Between a welding robot's shoulder and elbow, 760 mm apart, this link hangs on one side of both reducers. From the shoulder axis at its reducer's face (along to the elbow, across, outward; mm; angles from the direction away from the elbow), the shoulder has a 182 pilot and M10 threads at radius 71 (0°, ±16.5°) and 50 (0°), every 120°; the elbow, at outward −12, a 135 pilot and M12 threads at radius 48 (55°, 90°, 125°, 235°, 270°, 305°). Two 42 conduits end at clamps with M5 screws 62 apart, at (205, 30, 79) and (500, 27, 79), with their cables running between. Zero pins of 8 pass at (138, 19) and, from the elbow, radius 128 at 22°. A zero plate on two M5 screws, 16 apart, sits at outward 34 and, from the elbow, radius 79 at 146°. Each reducer's bore is greased through an M6 port in this link, and an M4 earth screw stands at (300, 62, 79). Stops of soft aluminium, 20 × 28, press its flanks at (146, −44) and (116, 99) with up to 24 kN at the drive's peak torque, and with about 66 kN on average when an overrun crushes them; an M4-mounted elbow buffer, 14 × 16, at (644, 95, 14) presses with 9 and about 30 kN. Beyond the elbow, 67 kg acts at outward −142. Yearly need: 1,000.

The load hangs to one side, so twist decides the section. With the beam's middle about 79 mm outward, 67 × 9.81 × 0.221 gives some 145 N m. I use ductile iron, sand-cast, which is also to stand the blows of the stops. In an overrun, 66 kN on a shoulder block, less its 11 mm screw hole, presses with some 142 MPa, and 30 kN on the elbow's, less a 4.5 mm hole, with some 144; the iron yields at about 250. As a block shortens it spreads, and its force may end half as high again, at some 99 kN, on a face that has grown as much. Beyond the shoulder stop, up to 99 × 0.146 = 14.5 kN m then bends a section modulus of some 170 cm³, which gives about 85 MPa. The masses that this stops hang to one side, so it also twists the beam, by up to some 14.5 / 0.76 × 0.221 = 4.2 kN m. In the box described below, with 45 cm² inside walls of 7 mm, that is about 67 MPa of shear, where the iron yields at about 145. The open channel from the box to the elbow is not cleared: by the plain sum for an open section it would yield, though its stiff ends help. A finite-element run at 4.2 kN m must settle this before the pattern is made; if it fails, the channel's 7 mm back must be thickened there, toward the cables.

The beam is a channel about 135 mm high and 97 from its back to its open side, which faces outward for the cables. Between the clamps a second web, 7 mm thick, closes its inner part to a box over 295 mm, because an open channel twists easily. Three 36 mm windows let out that box's core. The cables lie outside the web, under a screwed cover.

Both pilots are bored in one set-up, which keeps the axes parallel. Screw seats are milled from the outside, where a driver reaches them. Ribs across the channel carry the clamps, and a cast pad gives one of the stops its flat flank. The holes that bolt the casting to the mill later hold cable ties.

The part in CadQuery (millimetres):

```python
"""Lower arm. From the shoulder axis the elbow lies toward -x, across is +z and outward is -y; the shoulder reducer's face is y = -142."""

import math
import cadquery as cq

X, Y, Z = cq.Vector(1, 0, 0), cq.Vector(0, 1, 0), cq.Vector(0, 0, 1)
ARM_LENGTH = 760
DRAFT = 1.5
STOCK = 3  # on the machined faces of iron castings
LEAD_IN = 0.5
PITCH = {3: 0.5, 4: 0.7, 5: 0.8, 6: 1, 8: 1.25, 10: 1.5, 12: 1.75, 16: 2}
TAP_DRILL = {3: 2.5, 4: 3.3, 5: 4.2, 6: 5, 8: 6.8, 10: 8.5, 12: 10.2, 16: 14}
CLEAR = {3: 3.4, 4: 4.5, 5: 5.5, 6: 6.6, 8: 9, 10: 11, 12: 13.5}


def plane(way, level):
    """The sketch plane square to an axis: (y, z) across X, (x, z) across Y, (x, y) across Z."""
    return cq.Plane.named("YZ" if way.x else "XZ" if way.y else "XY", (way * level).toTuple())


def polar(radius, angles, centre=(0, 0)):
    return [(centre[0] + radius * math.cos(math.radians(a)), centre[1] + radius * math.sin(math.radians(a))) for a in angles]


def evenly(count, first=0):
    return [first + 360 * k / count for k in range(count)]


def grid(us, vs):
    return [(u, v) for u in us for v in vs]


def corners(*points):
    """An outline, as the circles that it runs round, from its corners (u, v, radius), anticlockwise."""
    out = []
    for before, (u, v, radius), after in zip(points[-1:] + points[:-1], points, points[1:] + points[:1]):
        a, b = cq.Vector(before[0] - u, before[1] - v).normalized(), cq.Vector(after[0] - u, after[1] - v).normalized()
        centre = cq.Vector(u, v) + (a + b).normalized() * (radius / math.sin(math.acos(a.dot(b)) / 2))
        out.append((centre.x, centre.y, math.copysign(radius, b.cross(a).z)))
    return out


def oblong(u0, u1, v0, v1, radius):
    return corners((u0, v0, radius), (u1, v0, radius), (u1, v1, radius), (u0, v1, radius))


def disc(centre, radius):
    return [(centre[0], centre[1], radius)]


def grown(outline, by):
    return [(u, v, radius + by) for u, v, radius in outline]


def tangents(outline):
    """The straight runs of an outline, from each circle to the next; a negative radius is a hollow corner."""
    runs = []
    for (u0, v0, r0), (u1, v1, r1) in zip(outline, outline[1:] + outline[:1]):
        out = math.atan2(v1 - v0, u1 - u0) - math.acos((r0 - r1) / math.hypot(u1 - u0, v1 - v0))
        runs.append((cq.Vector(u0 + r0 * math.cos(out), v0 + r0 * math.sin(out)), cq.Vector(u1 + r1 * math.cos(out), v1 + r1 * math.sin(out))))
    return runs


def wire(way, level, outline):
    if len(outline) == 1:
        u, v, radius = outline[0]
        return cq.Wire.makeCircle(radius, cq.Vector(u, v, 0), Z).moved(plane(way, level).location)
    runs, edges = tangents(outline), []
    for (a, b), (c, d) in zip(runs[-1:] + runs[:-1], runs):
        edges += [cq.Edge.makeTangentArc(b, b - a, c), cq.Edge.makeLine(c, d)]
    return cq.Wire.assembleEdges(edges).moved(plane(way, level).location)


def prism(way, start, end, outline):
    """An outline drawn straight along an axis, between two levels."""
    face = cq.Face.makeFromWires(wire(way, start, outline))
    return cq.Workplane(obj=cq.Solid.extrudeLinear(face, way * (end - start)))


def pad(way, levels, outline, edge=0, draft=DRAFT):
    """An outline drawn along an axis with draft away from its first level; the far end is rounded."""
    slope = math.tan(math.radians(draft))
    solid = cq.Workplane(obj=cq.Solid.makeLoft([wire(way, h, grown(outline, -abs(h - levels[0]) * slope)) for h in levels], True))
    if not edge:
        return solid
    return solid.faces(cq.selectors.DirectionMinMaxSelector(way, levels[-1] > levels[0])).edges().fillet(edge)


def spun(way, centre, profile):
    """A profile of (radius, level) or (radius, level, fillet) turned about an axis through centre."""
    section = cq.Sketch().polygon([p[:2] for p in profile + profile[:1]])
    for p in profile:
        if len(p) > 2:
            section = section.vertices(cq.selectors.NearestToPointSelector((p[0], p[1], 0))).fillet(p[2]).reset()
    origin = plane(way, 0).toWorldCoords(tuple(centre))
    return cq.Workplane(cq.Plane(origin, X, X.cross(way))).placeSketch(section).revolve(360, (0, 0, 0), (0, 1, 0))


# A feature is its kind, name, way, level, spots, size and depth.
def tapped(name, way, level, spots, thread, depth):
    return "tap", name, way, level, spots, thread, depth


def drilled(name, way, level, spots, d, depth):
    return "drill", name, way, level, spots, d, depth


def reamed(name, way, level, spots, d, depth):
    return "ream", name, way, level, spots, d, depth


def spotted(name, way, level, spots, d, height):
    return "spot", name, way, level, spots, d, height


def bored(name, way, mouth, floor, centre, d):
    """A fitting bore, H7, with a lead-in at its mouth."""
    return "bore", name, way, floor, [centre], d, abs(mouth - floor)


def milled(name, way, level, outline, height):
    return "mill", name, way, level, outline, None, height


def faced(name, way, level, outline, height=5):
    """An open face: nothing else stands above it."""
    return "face", name, way, level, outline, None, height


def machining(feature):
    """The metal that this feature takes away."""
    kind, _, way, level, spots, size, depth = feature
    up = sum(way.toTuple())
    axis = way * up
    if kind in ("mill", "face"):
        return prism(axis, level, level + up * depth, spots)
    r = size / 2
    if kind == "tap":
        core, deep = TAP_DRILL[size] / 2, depth + 3 * PITCH[size]
        profile = [(0, 0), (r, 0), (r, -depth), (core, -depth), (core, -deep), (0, -deep - 0.6 * core)]
    elif kind == "drill":
        profile = [(0, 0), (r, 0), (r, -depth), (0, -depth - 0.6 * r)]
    elif kind == "ream":
        profile = [(0, 0), (r + LEAD_IN, 0), (r, -LEAD_IN), (r, -depth), (r - 0.1, -depth), (r - 0.1, -depth - 1), (0, -depth - 1 - 0.6 * (r - 0.1))]
    elif kind == "bore":
        profile = [(0, depth), (r + LEAD_IN, depth), (r, depth - LEAD_IN), (r, 0), (0, 0)]
    else:
        profile = [(0, depth), (r, depth), (r, 0), (0, 0)]
    tools = cq.Workplane()
    for spot in spots:
        tools = tools.add(spun(axis, spot, [(a, level + up * h) for a, h in profile]))
    return tools


def blend(casting, radius, solid):
    """Adds a solid to the casting that is being built, with a fillet where the two meet."""
    old = cq.Compound.makeCompound(casting.edges().vals() + solid.edges().vals())

    def is_new(edge):
        return old.distance(cq.Vertex.makeVertex(*edge.positionAt(0.5).toTuple())) > 1e-4

    return casting.union(solid).edges().filter(is_new).fillet(radius)


CLUSTERS = [spot for a in evenly(3) for spot in polar(71, (a - 16.5, a, a + 16.5)) + polar(50, [a])]
BIG_OUTPUT, BIG_SPOTS = 182, CLUSTERS
SMALL_OUTPUT, SMALL_SPOTS = 135, polar(48, (55, 90, 125, 235, 270, 305))
OUTPUT_PILOT = 5
U_BUFFER_WIDTH, U_BUFFER_HEIGHT = 14, 16
L_OUTPUT_Y = -142
L_PIN, ZERO_PIN_D = (19, 138), 8  # from the shoulder: with the lower arm upright, a pin passes through it into the turret
L_STOP_Y = -170
L_FLANKS = [(201.5, 44, 146), (296, -104, 112)]  # each flank of the arm, 1.5 degrees past its end of travel: its way, its offset to the left, and where it meets its buffer
ELBOW_AT = (-ARM_LENGTH, 0)
HUB_R, HUB_IN, HUB_FACE = 118, -114, -178
KNEE_R, KNEE_IN, KNEE_FLOOR, KNEE_OUT = 88, -122, -160, -174
U_OUTPUT_Y = -130
CHANNEL_Y, CHANNEL_FLOOR = -268, -181
BEAM = [  # x, inner face, outer face below and above, bottom, top
    (-30, -116, -172, -172, -52, 106), (-100, -118, -222, -222, -44, 100), (-165, -158, -271, -271, -41, 97), (-200, -169, -271, -271, -40, 96), (-508, -174, -271, -271, -41, 95),
    (-540, -170, -254, -271, -44, 95), (-605, -150, -200, -252, -56, 95), (-680, -124, -200, -214, -74, 91), (-760, -123, -176, -180, -86, 86)]
ARM_PAD, ARM_PAD_Y = (-292, -246, 60, 93), -150  # on the beam's inner face
KNEE_POCKET = corners((-672, -60, 10), (-570, -33, 10), (-570, 79, 10), (-672, 78, 10))
ARM_COVER_SCREWS = [(-517, 76), (-498, -25), (-205, 80), (-220, -24)]
CLAMPS, CLAMP_SPAN, CLAMP_Y = [(-205, 30), (-500, 27)], 62, -221
BOX_WEB, BOX_WINDOWS, BOX_WINDOW_D = (-212, -219), [(-260, 27), (-352, 27), (-445, 27)], 36  # a second web closes the channel to a box against twist; its core leaves by the windows
ARM_EARTH = (-300, 62)
U_PIN = (128, 22)
ARM_TIES = grid((-235, -325, -400, -470), (-5,)) + grid((-235, -400, -470), (60,))  # holes that bolt it to the mill's plate, and later take the harness's ties
ARM_PLUGS = [(42, -33), (-ARM_LENGTH - 33, 0)]
U_ZERO_ANGLE, U_ZERO_Y = 146, -176
U_ZERO = polar(79, [U_ZERO_ANGLE], ELBOW_AT)[0]
U_ZERO_SCREWS = polar(8, (U_ZERO_ANGLE - 90, U_ZERO_ANGLE + 90), U_ZERO)
U_STOP = (116, -156, 111)
U_BUFFER_AT = cq.Vector(U_STOP[0] - ARM_LENGTH, U_STOP[1], U_STOP[2] - U_BUFFER_HEIGHT)
CLAMP_SCREWS = [(u, v + side * CLAMP_SPAN / 2) for u, v in CLAMPS for side in (-1, 1)]


def beam_section(x, inner, low, high, bottom, top, radius=6):
    lean = lambda y: (HUB_IN - y) * math.tan(math.radians(1.2))
    return wire(X, x, corners((low, bottom + lean(low), radius), (inner, bottom + lean(inner), radius), (inner, top - lean(inner), radius), (high, top - lean(high), radius)))


def lower_arm_casting():
    arm = spun(Y, (0, 0), [(0, HUB_IN + STOCK), (HUB_R + 1, HUB_IN + STOCK), (HUB_R, HUB_FACE + 18, 8), (HUB_R - 18, HUB_FACE, 8), (0, HUB_FACE)])
    arm = blend(arm, 6, cq.Workplane(obj=cq.Solid.makeLoft([beam_section(*row) for row in BEAM], True)))
    arm = arm.union(spun(Y, ELBOW_AT, [(0, KNEE_IN + STOCK), (KNEE_R + 1, KNEE_IN + STOCK), (KNEE_R - 0.5, KNEE_OUT, 5), (0, KNEE_OUT)]))
    arm = arm.cut(pad(Y, [-280, CHANNEL_FLOOR], corners((-20, -32, 8), (-20, 93, 8), (-165, 82, 60), (-590, 80, 12), (-590, -36, 12), (-520, -25, 100), (-165, -25, 100)), draft=1.5))
    arm = arm.cut(pad(Y, [-280, KNEE_FLOOR - 8], KNEE_POCKET))
    arm = arm.cut(pad(Y, [-230, KNEE_FLOOR - STOCK], [(*ELBOW_AT, 76), (-698, -52, 10), (-698, 66, 10)], edge=4))
    for u, v in ARM_COVER_SCREWS:
        arm = arm.union(pad(Y, [HUB_FACE + 2, CHANNEL_Y - STOCK], [(u, v, 12), (u, v + math.copysign(3, v), 11)]))
    for u, v in CLAMPS:
        arm = arm.union(pad(Y, [HUB_FACE + 2, CLAMP_Y - STOCK], [(u, v + side * 52, 10) for side in (-1, 1)]))
    arm = arm.union(prism(Y, *BOX_WEB, oblong(CLAMPS[1][0], CLAMPS[0][0], -30, 86, 1)))
    for window in BOX_WINDOWS:
        arm = arm.cut(pad(Y, [BOX_WEB[1] - 1, BOX_WEB[0] + 1], disc(window, BOX_WINDOW_D / 2)))
    arm = arm.union(pad(Y, [BOX_WEB[1] + 1, CLAMP_Y - STOCK], [(*ARM_EARTH, 9), (ARM_EARTH[0], 82, 9)]))  # the earth boss runs into the wall, which feeds it
    arm = arm.union(pad(Y, [L_STOP_Y - 2, -122], oblong(-164, -120, -L_FLANKS[0][1], -28, 4), edge=2, draft=0.5))
    arm = arm.union(pad(Y, [-170, -140], oblong(U_BUFFER_AT.x - 12, U_BUFFER_AT.x + 12, 84, U_BUFFER_AT.z + STOCK, 3), edge=2))
    arm = arm.union(pad(Y, [KNEE_FLOOR - 6, -171], oblong(-674, -650, -38, 62, 6), edge=1.5))
    arm = arm.union(pad(Y, [KNEE_FLOOR - 6, -180], oblong(-674, -648, -58, -33, 4), edge=2))
    arm = arm.union(pad(Y, [-179, -185], disc((-659, -43), 5), edge=1.5))
    arm = arm.union(pad(Y, [KNEE_FLOOR + 2, U_ZERO_Y - 2], [(*screw, 7.5) for screw in U_ZERO_SCREWS]))
    arm = blend(arm, 4, pad(Y, [-180, ARM_PAD_Y], oblong(*ARM_PAD, 6), edge=3))
    arm = arm.cut(prism(Z, 86, 110, oblong(-532, -498, -194, -150, 3)))
    return arm.cut(pad(Y, [HUB_IN + 4, L_OUTPUT_Y + OUTPUT_PILOT + STOCK], disc((0, 0), 104)))


LOWER_ARM_FEATURES = [
    drilled("fixture holes", -Y, BOX_WEB[1], ARM_TIES, 8, 51),
    faced("shoulder hub", Y, HUB_IN, disc((0, 0), HUB_R + 4)),
    spotted("room for the reducer", Y, L_OUTPUT_Y + OUTPUT_PILOT, [(0, 0)], 214, 24),
    bored("shoulder pilot", Y, L_OUTPUT_Y + OUTPUT_PILOT, L_OUTPUT_Y, (0, 0), BIG_OUTPUT),
    spotted("elbow hub", Y, U_OUTPUT_Y + OUTPUT_PILOT, [ELBOW_AT], 216, 8),
    bored("elbow pilot", Y, U_OUTPUT_Y + OUTPUT_PILOT, U_OUTPUT_Y, ELBOW_AT, SMALL_OUTPUT),
    milled("grease channel to the shoulder reducer's bore", Y, L_OUTPUT_Y - 2, [(0, 0, 7), (*ARM_PLUGS[0], 7)], 2),
    milled("grease channel to the elbow reducer's bore", Y, U_OUTPUT_Y - 2, [(*ELBOW_AT, 7), (*ARM_PLUGS[1], 7)], 2),
    milled("buffer seat", Y, U_BUFFER_AT.y - U_BUFFER_WIDTH / 2, oblong(U_BUFFER_AT.x - 24, U_BUFFER_AT.x + 24, U_BUFFER_AT.z, U_BUFFER_AT.z + 20, 9), 26),
    tapped("buffer", Z, U_BUFFER_AT.z, [U_BUFFER_AT.toTuple()[:2]], 4, 10),
    faced("cover face", -Y, CHANNEL_Y, oblong(-570, -150, -55, 110, 5)),
    spotted("shoulder screw seats", -Y, HUB_FACE + 1, BIG_SPOTS, 18, 24),
    drilled("shoulder screws", -Y, HUB_FACE + 1, BIG_SPOTS, CLEAR[10], 38),
    spotted("elbow screw seats", -Y, KNEE_FLOOR, [ELBOW_AT], 124, 5),
    drilled("elbow screws", -Y, KNEE_FLOOR, [(u - ARM_LENGTH, v) for u, v in SMALL_SPOTS], CLEAR[12], 33),
    spotted("grease plug seat", -Y, HUB_FACE + 1, ARM_PLUGS[:1], 14, 3),
    tapped("shoulder grease port", -Y, HUB_FACE + 1, ARM_PLUGS[:1], 6, 12),
    drilled("shoulder grease way", -Y, HUB_FACE + 1, ARM_PLUGS[:1], TAP_DRILL[6], 38),
    tapped("elbow grease port", -Y, KNEE_FLOOR, ARM_PLUGS[1:], 6, 12),
    drilled("elbow grease way", -Y, KNEE_FLOOR, ARM_PLUGS[1:], TAP_DRILL[6], 33),
    tapped("cover", -Y, CHANNEL_Y, ARM_COVER_SCREWS, 6, 13),
    *[milled("clamp seat", -Y, CLAMP_Y, oblong(u - 16, u + 16, v - 41, v + 41, 9), 52) for u, v in CLAMPS],
    tapped("conduit clamps", -Y, CLAMP_Y, CLAMP_SCREWS, 5, 11),
    spotted("earth seat", -Y, CLAMP_Y, [ARM_EARTH], 22, 4),
    tapped("earth screw", -Y, CLAMP_Y, [ARM_EARTH], 4, 11),
    reamed("L zero pin", -Y, CHANNEL_FLOOR, [(-L_PIN[1], L_PIN[0])], ZERO_PIN_D, 44),
    reamed("U zero pin", -Y, KNEE_FLOOR - 8, polar(U_PIN[0], U_PIN[1:], ELBOW_AT), ZERO_PIN_D, 35),
    spotted("zero mark", -Y, U_ZERO_Y, [U_ZERO], 38, 4),
    tapped("zero mark", -Y, U_ZERO_Y, U_ZERO_SCREWS, 5, 10),
]

piece = lower_arm_casting()
for feature in LOWER_ARM_FEATURES:
    piece = piece.cut(machining(feature))

result = piece
```
